The commonest joint of a building toy: it holds two bars face to face. One robot uses 34, so 1,020,000 are needed a year.

Requirements, measured from the plane where the bars meet:
- Each bar has a 7.6 mm hole whose mouth is 8.4 mm wide for the first 0.7 mm. Most holes go through, 10 mm deep, or 5 mm in a flat bar; others are blind, the shallowest 7.8 mm deep.
- The bars must close without a gap, and the joint must stop midway by itself.
- A child presses it in and pulls it out again many times, with 20 to 40 N.
- Sometimes it stands in one hole only, as an end stop, and takes 6 N sideways at its free end. A flat lever must then find a hold to prise it out.

Over a million a year and a springy fit point to moulded acetal. The pin is 15 mm long and the same at both ends, so each half ends 0.3 mm short of the shallowest blind hole's floor. A flange, 8.2 mm across and 1.4 mm thick, fills the two mouths, so it stops the pin midway and lets the bars touch.

The grip must be firm yet possible for a child. The pin is 7.65 mm in a 7.6 mm hole but touches only on three lands; between them it is relieved by 0.12 mm, so wall and hole can bend. Bores of 5.2 mm from both ends leave a wall of about 1.2 mm and a 1.6 mm web in the middle.

As a stop it carries 6 N x 7.5 mm = 45 N mm, under 2 MPa. Two flats, 7 mm apart, give the lever its hold.

The pin lies in the parting plane, so the lands need no draft along their length. A flat on the flange hides the gate's scar.

The model, in build123d:

```python
"""Anchor pin."""

from functools import cache
from math import cos, radians, sin, tan
from build123d import *

PITCH = 10
HALF = PITCH / 2
DRAFT = 1
BORE = 7.6  # every pin hole of the system
MOUTH_DEEP = 0.7
PIN = BORE + 0.05
LOBE_RELIEF, LOBE_SHIFT = 0.12, 0.36  # depth and offset of the arcs between the lands
PEG_BORE = 5.2
PIN_LEAD = 0.6
FLANGE = 8.2
GATE_FLAT = 3.75  # keeps the gate's scar on a flange clear of the hole's mouth
ANCHOR_LONG = 15
GRIP_FLAT, GRIP_LONG = 3.5, 7  # flats for the pin lever
WEB = 1.6
SIDES = (1, -1)  # the pin's two ends, along z


def polar(radius, angle):
    return radius * cos(radians(angle)), radius * sin(radians(angle))


def turned(*outline):
    """A solid of revolution about z from (radius, z) corners."""
    with BuildPart() as part:
        with BuildSketch(Plane.XZ):
            Polygon(*outline, align=None)
        revolve()
    return part.part


def post(d, start, end, draft=DRAFT):
    """A round boss or core pin along z, d across at its end and wider at its start."""
    return turned((0, start), (d / 2 + abs(end - start) * tan(radians(draft)), start), (d / 2, end), (0, end))


def block(x0, x1, y0, y1, z0, z1):
    return Solid.make_box(abs(x1 - x0), abs(y1 - y0), abs(z1 - z0), Plane((min(x0, x1), min(y0, y1), min(z0, z1))))


def put(feature, *places, mode=Mode.ADD):
    """Adds a feature to the piece in hand, once at each place."""
    with Locations(*(places or [Location()])):
        add(feature, mode=mode)


def cut(feature, *places):
    put(feature, *places, mode=Mode.SUBTRACT)


def lobes(d, start, end, draft=0):
    """What is cut from a round fit to leave its three lands, one of them on +x."""
    a, b, c = [Pos(polar(LOBE_SHIFT, turn)) * post(d + 2 * (LOBE_SHIFT - LOBE_RELIEF), start, end, draft) for turn in range(0, 360, 120)]
    return post(d + 2, start, end, 0) - (a & b & c)


def gate_flat(low, high):
    return block(GATE_FLAT, HALF, -HALF, HALF, low, high)


def friction_pin(long, d, lead):
    """A hollow pin whose flange lies in the mouths of two holes."""
    end = long / 2
    half = [(0, WEB / 2), (PEG_BORE / 2 - 0.1, WEB / 2), (PEG_BORE / 2, end), (d / 2 - lead, end), (d / 2, end - lead), (d / 2, MOUTH_DEEP), (FLANGE / 2, MOUTH_DEEP)]
    with BuildPart() as part:
        add(turned(*half, *[(r, -z) for r, z in half[::-1]]))
        cut([lobes(d, side * MOUTH_DEEP, side * end) for side in SIDES])
    return part.part


@cache
def make_anchor_pin():
    with BuildPart() as part:
        add(friction_pin(ANCHOR_LONG, PIN, PIN_LEAD))
        cut(gate_flat(-MOUTH_DEEP, MOUTH_DEEP))
        cut(block(-HALF, HALF, GRIP_FLAT, HALF, -GRIP_LONG / 2, GRIP_LONG / 2), Rot(0, 0, 0), Rot(0, 0, 180))
    return part.part


result = make_anchor_pin()
```
